- Carries a sundial's latitude arc, which folds inwards (west) over the dial and stands upright in use.
- Datum: the arc's pin axis, running north-south. The base is 20.8 mm below it; a compass bowl begins 11 mm to the west.
- The arc is 3 mm thick and 10 mm wide. It ends in square shoulders 2 mm from the axis, and a tongue 4.5 mm wide that reaches 4 mm past it, the two corners of its end chamfered 1 mm to pass the rounds in a slot's corners.
- The pin is a 1.5 x 10 mm spring pin that grips both parts.
- The arc must swing from flat to upright and stop within 3° past upright.
- The base has M2 tapped holes 5.5 mm west of the axis, 6.5 mm north and south of centre.
- A tilting plate's rim passes 2.8 mm west of the axis, just below its level.
- A hand may push the arc with 5 N, 40 mm up.
- Non-magnetic; 1,200 a year.

The plate's rim leaves only 2.8 mm on the west side, so the upright is a thin wall, 3 mm thick like the arc, and stands 1.3 mm clear. Its foot runs 9.5 mm west under the plate, short of the bowl. The foot is 18 mm wide and 2 mm thick, with two 2.4 mm holes for the screws.

The top is a fork with a 4.6 mm slot, 0.1 mm wider than the tongue. The slot ends 4.8 mm below the axis, so the tongue's end swings free. The cheeks on either side are 2.7 mm wide, enough for the pin to grip.

The cheeks' tops make the stop. The inner edge is rounded at 2 mm to let the arc's shoulders swing past. The outer edge stays square, 1.95 mm above the axis, and catches them at 92°.

A 5 N push bends the cheeks at the slot's end with about 225 N mm, or 28 MPa. The piece is milled from C360 brass bar, then drilled in a jig.

The part in CadQuery (millimetres):

```python
"""Arc bracket."""

import cadquery as cq

BASE_Z = 19
BASE_T = 2
DECK = BASE_Z + BASE_T
SCREW_HOLE = 2.4
PLATE_Z = 38.5
PLATE_T = 1.5
FACE = PLATE_Z + PLATE_T
BLADE_T = 3
ARC_X, ARC_Y, ARC_Z = 46.5, -3, FACE + BLADE_T / 2 + 0.3
ARC_W = 10
TONGUE_W = 4.5
SHOULDER = 2
CHEEK_TOP = 1.95
ARC_PIN_D = 1.5
FORK_DEPTH, FORK_R, FORK_PLAY = 6.8, 1.1, 0.1
ARC_FOOT, ARC_FOOT_W, ARC_FOOT_T, ARC_WAIST, WAIST_R = 11, 18, 2, (6, 5), 3.5
ARC_SCREWS = [(41, ARC_Y + y) for y in (-6.5, 6.5)]


def band(x0, x1, y0, y1):
    return [(x0, y0), (x1, y0), (x1, y1), (x0, y1)]


def arc_bracket_outline():
    floor = DECK - ARC_Z
    half = [(ARC_FOOT_W / 2, floor), (ARC_FOOT_W / 2, floor + ARC_FOOT_T), (ARC_WAIST[0], floor + ARC_WAIST[1]),
            (ARC_W / 2, SHOULDER - FORK_DEPTH), (ARC_W / 2, CHEEK_TOP)]
    return half + [(-y, z) for y, z in reversed(half)]


waist_z = DECK - ARC_Z + ARC_WAIST[1]
fork = (
    cq.Workplane("XY", origin=(0, 0, SHOULDER))
    .box(2 * BLADE_T, TONGUE_W + FORK_PLAY, 2 * FORK_DEPTH)
    .edges("|X")
    .fillet(FORK_R)
)
foot = (
    cq.Workplane("XY", origin=(0, 0, DECK - ARC_Z))
    .polyline(band(BLADE_T / 2 - ARC_FOOT, 0, -ARC_FOOT_W / 2, ARC_FOOT_W / 2))
    .close()
    .pushPoints([(x - ARC_X, y - ARC_Y) for x, y in ARC_SCREWS])
    .circle(SCREW_HOLE / 2)
    .extrude(ARC_FOOT_T)
)
pin = cq.Workplane("XZ").circle(ARC_PIN_D / 2).extrude(ARC_W / 2, both=True)

bracket = (
    cq.Workplane("YZ")
    .polyline(arc_bracket_outline())
    .close()
    .extrude(BLADE_T / 2, both=True)
    .edges("|X")
    .filter(lambda e: abs(e.Center().z - waist_z) < 0.01)
    .fillet(WAIST_R)
    .cut(fork)
)
bracket = bracket.edges("|Y").edges(">Z").edges("<X").fillet(SHOULDER)  # the square outer edge stops the arc just past upright
bracket = bracket.union(foot).cut(pin)

result = bracket
```
